Keep dust out of both ends of a carriage that runs inside a U-rail on a screw.

- Heights from the base, widths from the centre plane.
- Rail: walls at ±21, top at 23.6, floor at 6.5; the heads of its mounting screws reach 7. Between heights 11 and 20 each wall is cut back to ±22.9, with a 1.55 mm radius raceway in each corner.
- Screw: 10 mm, at height 21, with a helical ball groove.
- The wiper lies between a plastic cap and a steel plate, 1.2 mm apart. They meet on two 4.4 mm bosses at ±16.5, height 15.5.
- A 6 mm grease boss at 8.5 mm to one side, height 26.3, passes through. So do two seal tongues, from 14.8 to 17.8 mm out, heights 23.3 to 24.8.
- Drag must stay a small part of the screw's torque.
- Grease, 0.45 m/s; 2,000 a year.

If the plate squeezed the whole sheet, the lips would be forced out and drag. The body is therefore 1.1 mm thick in the 1.2 mm gap. Only a bead round each boss, 0.25 mm high, is pinched, by 0.15 mm, and it holds the wiper still.

The body stands back from rail and screw. From it, wedge lips 1.3 mm wide lean 1.2 mm toward rail and screw over a height of 1 mm and are free to bend. They press 0.1 mm into the rail's walls. Round the screw the lip's bore is 9.9 mm, so it touches the lands lightly; the ball groove passes unwiped, which I accept for low drag. The body ends at 7.5 to clear the screw heads, which alone would leave a slot 1 mm high under it, and dust lying there could get in. The lower edge therefore has a lip too, leaning 1.1 mm down: it presses 0.1 mm into the floor, with well under 1 N, and bends 0.5 mm further over the screw heads. It is only 0.3 mm thick, so that it can fold into the 0.5 mm between heads and body. How long so thin an edge lasts over the heads must still be tried. In each lower corner, between this lip and the wall's, a gap about 0.5 mm wide stays open to dust.

Holes and slots let the two screw bosses and the seal tongues through. The foot of the screw's lip reaches 7.45 mm from the screw's axis and the grease boss begins at 7.02, so a whole foot would stand 0.43 mm in its way. The boss's 6.4 mm hole is therefore cut through the lip's foot too, which leaves 0.67 mm of rubber between hole and lip. Nitrile withstands the grease. It is pressed in a mould that parts at the flat back, and the leaning lips strip out because the rubber gives.

CAD program (build123d, mm):

```python
"""End wiper. A flat body that stands back from rail and screw, with a lip leaning out to each.

x runs across the rail, y up from its base; z = 0 is the flat back, which lies on the cap, and z points to the plate.
"""

from build123d import *

AXIS_Z = 21  # the screw's height
ROW_Y, ROW_Z = 20.5, (11.5, 19.5)
ROWS_MID = sum(ROW_Z) / 2
RACE_R = 1.55  # 52% of the ball; ground and lapped
RACE_SHIFT = 0.035  # each arc's centre lies this far off the ball's both ways: a ball of nominal size touches both arcs at 45 degrees
TURN_R = 4
TURN_Y = ROW_Y - TURN_R
RAIL_W = 60
RAIL_INSIDE = 42
RAIL_RACE_Y = ROW_Y - RACE_SHIFT
RAIL_RACE_Z = (ROW_Z[0] + RACE_SHIFT, ROW_Z[1] - RACE_SHIFT)
RECESS_Y, RECESS_Z = 22.9, (11, 20)  # between its raceways each wall is cut back, so that the end caps' scoops reach behind the balls
BLOCK_BOTTOM = 7.5
BLOCK_RACE_Y = ROW_Y + RACE_SHIFT
BLOCK_SIDE = BLOCK_RACE_Y - RACE_R
RELIEF_Z = 29.5
CAP_SHOULDER_Z = 22.6
CAP_CHAMFER = 1.2
NIPPLE_Y, NIPPLE_Z = 8.5, 26.3
PORT_BOSS_D = 6
BOSS_PLAY = 0.4
WIPER_T, WIPER_BEAD_D, WIPER_BEAD_H = 1.1, (5, 6.2), 0.25  # only a bead round each screw is squeezed, by 11%
SCREW_BOSS_D = 4.4
WIPER_LIP_W, WIPER_LIP_OUT, WIPER_LIP_H = 1.3, 1.2, 1  # 40 degree wedges that lean away from the block and stand free to bend
WIPER_BITE, WIPER_BORE, WIPER_GAP = 0.1, 9.9, 0.05  # both together press 2.5 N on the rail's walls and 1.2 N on the screw's lands, and clear the recess's sides; the groove passes unwiped
FLOOR_LIP_W, FLOOR_LIP_OUT = 0.45, 1.1  # 0.3 thick across its lean; pressed 0.1 into the rail's floor, it bends 0.5 further over the mounting screws' heads
PLATE_GAP, EAR_Y, EAR_Z = 0.5, 23, (24.1, 26.2)
LIP_Z, RUBBER_T, STRIP_T = 23.3, 1, 0.46  # the seals whose tongues pass through: their underside, rubber and steel strip
SEAL_TONGUE_Y, SEAL_PLAY, SEAL_LIFT = (14.8, 17.8), 0.2, 0.05
SEAL_SLOT_Y = (SEAL_TONGUE_Y[0] - SEAL_PLAY, SEAL_TONGUE_Y[1] + SEAL_PLAY)
SEAL_SLOT_Z = (LIP_Z - SEAL_LIFT, LIP_Z + RUBBER_T + STRIP_T + SEAL_LIFT)


def rounded_outline(corners):
    """A sketch through corners (u, v) or (u, v, radius)."""
    with BuildSketch() as outline:
        Polygon(*[corner[:2] for corner in corners], align=None)
        for u, v, radius in (corner for corner in corners if len(corner) == 3):
            fillet(outline.vertices().sort_by_distance((u, v, 0))[0], radius)
    return outline.sketch


def symmetric_outline(right_half):
    return rounded_outline([*right_half, *((-u, *rest) for u, *rest in reversed(right_half))])


def span_rectangle(us, vs, mode=Mode.ADD):
    with Locations((sum(us) / 2, sum(vs) / 2)):
        Rectangle(abs(us[1] - us[0]), abs(vs[1] - vs[0]), mode=mode)


def wall_recesses(gap=0):
    """In each of the rail's walls: two raceways, and the deeper recess between them; all smaller by gap."""
    with BuildSketch() as recesses:
        with Locations((-RAIL_RACE_Y, ROWS_MID), (RAIL_RACE_Y, ROWS_MID)):
            SlotCenterToCenter(RAIL_RACE_Z[1] - RAIL_RACE_Z[0], 2 * (RACE_R - gap), rotation=90)
        for side in (-1, 1):
            span_rectangle((side * RAIL_RACE_Y, side * (RECESS_Y - gap)), (RECESS_Z[0] + gap, RECESS_Z[1] - gap))
    return recesses.sketch


CAP_SCREWS = [(side * TURN_Y, ROWS_MID) for side in (-1, 1)]


def end_outline(gap, ears):
    """Follows the rail's inside at that gap; ears close the ends of the top seals."""
    wall, top = RAIL_INSIDE / 2 - gap, RELIEF_Z
    step = [(wall, EAR_Z[0]), (EAR_Y, EAR_Z[0]), (EAR_Y, EAR_Z[1]), (BLOCK_SIDE, EAR_Z[1])] if ears else [(wall, CAP_SHOULDER_Z), (BLOCK_SIDE, CAP_SHOULDER_Z)]
    body = symmetric_outline([(wall, BLOCK_BOTTOM, 1), *step, (BLOCK_SIDE, top - CAP_CHAMFER), (BLOCK_SIDE - CAP_CHAMFER, top)])
    recesses = wall_recesses(gap)
    with BuildSketch() as outline:
        add(body)
        add(recesses)
    return outline.sketch


def end_sheet(gap, bore, screw_hole):
    outline = end_outline(gap, ears=True)
    with BuildSketch() as sheet:
        add(outline)
        with Locations((0, AXIS_Z)):
            Circle(bore / 2, mode=Mode.SUBTRACT)
        with Locations((-NIPPLE_Y, NIPPLE_Z)):
            Circle((PORT_BOSS_D + BOSS_PLAY) / 2, mode=Mode.SUBTRACT)
            Rectangle(PORT_BOSS_D + BOSS_PLAY, PORT_BOSS_D, align=(Align.CENTER, Align.MIN), mode=Mode.SUBTRACT)
        with Locations(*CAP_SCREWS):
            Circle(screw_hole / 2, mode=Mode.SUBTRACT)
        for side in (-1, 1):
            span_rectangle([side * y for y in SEAL_SLOT_Y], SEAL_SLOT_Z, Mode.SUBTRACT)
    return sheet.sketch


sheet, inside = end_sheet(PLATE_GAP, WIPER_BORE + 2 * WIPER_LIP_OUT, SCREW_BOSS_D), end_outline(WIPER_GAP, ears=False)
tip, wall_top = WIPER_GAP + WIPER_BITE, CAP_SHOULDER_Z
root, bore = tip - WIPER_LIP_OUT, WIPER_BORE / 2
with BuildPart() as wiper:
    with BuildSketch():
        add(sheet)
        for side in (-1, 1):
            add(Pos(side * root) * inside, mode=Mode.INTERSECT)
    extrude(amount=WIPER_T)
    with BuildSketch():  # the ears and the top, above the wall lips
        add(sheet)
        span_rectangle((-RAIL_W, RAIL_W), (0, wall_top), Mode.SUBTRACT)
    extrude(amount=WIPER_T)
    for side in (-1, 1):
        with BuildSketch():
            add(Pos(side * root) * inside)
            add(Pos(side * (root - WIPER_LIP_W)) * inside, mode=Mode.SUBTRACT)
            span_rectangle((0, side * RAIL_W), (BLOCK_BOTTOM + 1, wall_top - WIPER_GAP), Mode.INTERSECT)
        lean = Vector(side * WIPER_LIP_OUT, 0, WIPER_LIP_H)
        extrude(amount=lean.length, dir=lean.normalized())
    with BuildSketch(Plane.XZ.offset(-AXIS_Z)):
        Polygon((bore + WIPER_LIP_OUT, 0), (bore + WIPER_LIP_OUT + WIPER_LIP_W, 0), (bore + WIPER_LIP_W, WIPER_LIP_H), (bore, WIPER_LIP_H), align=None)
    revolve(axis=Axis((0, AXIS_Z, 0), (0, 0, 1)))
    with Locations((-NIPPLE_Y, NIPPLE_Z)):
        Hole((PORT_BOSS_D + BOSS_PLAY) / 2)  # the grease boss passes through the foot of the screw's lip too
    with BuildSketch(Plane.YZ):  # the floor's lip
        Polygon((BLOCK_BOTTOM, 0), (BLOCK_BOTTOM + FLOOR_LIP_W, 0), (BLOCK_BOTTOM + FLOOR_LIP_W - FLOOR_LIP_OUT, WIPER_LIP_H), (BLOCK_BOTTOM - FLOOR_LIP_OUT, WIPER_LIP_H), align=None)
    extrude(amount=RAIL_INSIDE / 2 - PLATE_GAP, both=True)
    with BuildSketch(Plane.XY.offset(WIPER_T)):
        with Locations(*CAP_SCREWS):
            Circle(WIPER_BEAD_D[1] / 2)
            Circle(WIPER_BEAD_D[0] / 2, mode=Mode.SUBTRACT)
    extrude(amount=WIPER_BEAD_H)

result = wiper.part
```
